This lever is the lower half of a hand-squeezed battery clamp: a hand presses its handle with up to 80 N, 75 mm behind the pivot, and its nose backs a jaw that takes up to 100 N from a battery post. From the pivot (x to the handle, z toward the other lever), the jaw's M4 screw sits at x −38.5, z −20.5 on a flat that drops 7° toward the nose; the jaw is 17 mm wide and reaches 9.5 mm ahead of the screw. A 4.9 mm pin forms the pivot, the other lever's ears turn inside this one's and measure 20.8 mm over their coating, a spring foot presses on the floor at x 48.5, z −23.8, and a cable with a jacket of up to 11.5 mm leaves through the handle's end, which must hold it. It may touch bodywork while live; 200,000 a year.

A long, light part with a cable inside it suits a U pressing, and the volume pays for the tools. I take DC01 steel, 0.9 mm thick, with 0.4 mm of soft PVC against sparks.

Just behind the ears the U is about 12 mm deep, with a section modulus near 63 mm³. 80 N on a 63 mm arm gives 80 MPa there, well under yield, and a 2.5 mm bead along the back adds stiffness.

The walls are 20 mm apart outside, but the ears are set out by 1.9 mm each. Their bare inner faces stand 22 mm apart, which leaves 0.2 mm a side once both levers are coated. The 5 mm pivot holes are pierced after forming, so they line up.

The front wall stands 11 mm ahead of the screw and clears the jaw by 0.2 mm, coat included. Toward its end the handle narrows to a half pipe, 12.4 mm inside the coat. Behind a notch, two tabs fold over the jacket.

The part in FreeCAD (millimetres):

```python
"""Lower lever."""

import FreeCAD as App
import Part
from FreeCAD import Vector
from math import pi, radians, sin, sqrt, tan

SHEET = 0.9  # the steel under the coat
COAT = 0.4  # soft PVC on all but the holes and the seats of jaw, heads and washer
PLAY = 0.2  # for the scatter of pressings and coat
EAR_GAP = 2 * COAT + PLAY
SEAT_X, SEAT_Z, SEAT_ANGLE = -38.5, -20.5, 7  # hole in the flat that carries the jaw
SEAT = App.Placement(Vector(SEAT_X, 0, SEAT_Z), App.Rotation(Vector(0, 1, 0), -SEAT_ANGLE))
NOSE, NOSE_R = 11, 3  # front wall, ahead of that hole
HALF, CORNER_R = 10, 3.2
TAPER, TAIL_HALF, TAIL_R = (60, 84), 7.5, 7  # the handle narrows to a half pipe for the cable
TAB_X, TAIL_X, TAB_Z, TAB_R, NOTCH_Z = 89.5, 101, -12.5, 2.5, -20  # tabs that fold over its jacket
EAR_Z, EAR_ROOT_Z, EAR_R = 5.8, -8, 7.5
EAR_SET = SHEET + EAR_GAP  # the lower ears stand outside the upper ones
FORM_Z = EAR_Z + 3  # the walls as drawn, before they are trimmed
BEAD_H = 2.5  # stiffens the back over the pivot
WAVE_X, WAVE_PITCH, WAVE_DEPTH, WAVES = 28, 14, 0.5, 3  # finger hollows
STEP = WAVE_PITCH / 4
STATIONS = [k * STEP for k in range(-19, 35)]  # sections of the form, which runs on past both ends
BACK = [*((x, SEAT_Z + (x - SEAT_X) * tan(radians(SEAT_ANGLE))) for x in (-70, -26)), (-10, -19.3), (12, -21), (27, -24), (82, -27)]
WIDTH = list(zip(TAPER, (HALF, TAIL_HALF)))
CORNER = list(zip(TAPER, (CORNER_R, TAIL_R)))
BEAD = [(-31.5, 0), (-24, BEAD_H), (10, BEAD_H), (26, 0)]
EARS = [(-17.5, 0), (-14, 1), (10.5, 1), (14, 0)]
RIM = [(-52, -15.5, 0), (-32, -11, 100),  # nose
       (-11.5, EAR_ROOT_Z, 7), (-8, EAR_Z, EAR_R), (5.5, EAR_Z, EAR_R), (12, -9, 14),  # ear
       (30, -11.8, 60), (56, -13.5, 15), (61, -12.7, 8), (66, -14, 15), (82.5, -15.5, 1.5),  # handle
       (84.5, NOTCH_Z, TAB_R), (TAB_X, NOTCH_Z, TAB_R), (TAB_X, TAB_Z, TAB_R), (TAIL_X, TAB_Z, TAB_R)]  # notch and tab
SCREW_HOLE = 4.5
PIVOT_HOLE = 5


def line(start, end):
    return Part.LineSegment(start, end).toShape()


def bezier(*poles):
    curve = Part.BezierCurve()
    curve.setPoles(list(poles))
    return curve.toShape()


def outline(corners):
    """A closed XZ profile through corners (u, v, radius), the first one sharp."""
    points = [Vector(u, 0, v) for u, v, _ in corners]
    edges = []
    last = points[0]
    for i in range(1, len(corners)):
        point, radius = points[i], corners[i][2]
        if radius == 0:
            edges.append(line(last, point))
            last = point
            continue
        to_before = (points[i - 1] - point).normalize()
        to_after = (points[(i + 1) % len(points)] - point).normalize()
        half_angle = to_before.getAngle(to_after) / 2
        reach = radius / tan(half_angle)
        start = point + to_before * reach
        end = point + to_after * reach
        middle = point + (to_before + to_after).normalize() * (radius / sin(half_angle) - radius)
        edges += [line(last, start), Part.Arc(start, middle, end).toShape()]
        last = end
    edges.append(line(last, points[0]))
    return Part.Wire(edges)


def eased(table, x):
    """The size at x on the broken line through table, with its corners eased."""
    def size(at):
        return table[0][1] + sum((q - p) * min(max((at - a) / (b - a), 0), 1) for (a, p), (b, q) in zip(table, table[1:]))
    return (size(x - STEP) + 4 * size(x) + size(x + STEP)) / 6


def back(x):
    """The height of a lever's back at x, finger hollows included."""
    wave = min(max((x - WAVE_X) / WAVE_PITCH, 0), WAVES)
    return eased(BACK, x) + WAVE_DEPTH * sin(pi * wave) ** 2


def lever_section(x, ear_set, inset):
    """The closed U across a lever at x, inset from its outside."""
    y, z, r = eased(WIDTH, x) - inset, back(x) + inset, eased(CORNER, x) - inset
    flat, bead, ear = y - r, eased(BEAD, x), y + ear_set * eased(EARS, x)
    flank = 2 / 3 * flat - inset * bead / flat
    knee = (z + r + EAR_ROOT_Z) / 2
    top = FORM_Z + inset
    bulge = r * (1 - sqrt(0.5))  # from the sharp corner to the middle of its arc, along y and z

    def at(v, w):
        return Vector(x, v, w)

    return Part.Wire([
        bezier(at(0, z - bead), at(flank, z - bead), at(flank, z), at(flat, z)),  # bead
        Part.Arc(at(flat, z), at(y - bulge, z + bulge), at(y, z + r)).toShape(),  # corner
        bezier(at(y, z + r), at(y, knee), at(ear, knee), at(ear, EAR_ROOT_Z)),  # wall
        line(at(ear, EAR_ROOT_Z), at(ear, top)),  # ear
        line(at(ear, top), at(-ear, top)),
        line(at(-ear, top), at(-ear, EAR_ROOT_Z)),
        bezier(at(-ear, EAR_ROOT_Z), at(-ear, knee), at(-y, knee), at(-y, z + r)),
        Part.Arc(at(-y, z + r), at(bulge - y, z + bulge), at(-flat, z)).toShape(),
        bezier(at(-flat, z), at(-flank, z), at(-flank, z - bead), at(0, z - bead)),
    ])


def lever_form(ear_set, inset):
    """The solid that fills a lever's outside (inset 0) or its inside (inset SHEET)."""
    sections = [lever_section(x, ear_set, inset) for x in STATIONS]
    behind_nose = Part.makeBox(200, 60, 200, Vector(inset - NOSE, -30, -100))
    behind_nose.Placement = SEAT
    form = Part.makeLoft(sections, True, False, False, 8).common(behind_nose)
    front = min(form.Faces, key=lambda face: face.CenterOfMass.x)
    edges = sorted(front.Edges, key=lambda edge: edge.CenterOfMass.z)[:-1]  # all but the top one
    return form.makeFillet(NOSE_R - inset, edges)


trim = Part.Face(outline([*RIM, (TAIL_X, 2 * SEAT_Z, 0), (RIM[0][0], 2 * SEAT_Z, 0)]))
trim = trim.extrude(Vector(0, 4 * HALF, 0)).translated(Vector(0, -2 * HALF, 0))
pivot_hole = Part.makeCylinder(PIVOT_HOLE / 2, 4 * HALF, Vector(0, -2 * HALF, 0), Vector(0, 1, 0))
screw_hole = Part.makeCylinder(SCREW_HOLE / 2, 2 * SHEET, Vector(0, 0, -SHEET))
screw_hole.Placement = SEAT

result = (
    lever_form(EAR_SET, 0)
    .cut(lever_form(EAR_SET, SHEET))
    .common(trim)
    .cut(pivot_hole)
    .cut(screw_hole)
)
Part.show(result)
```
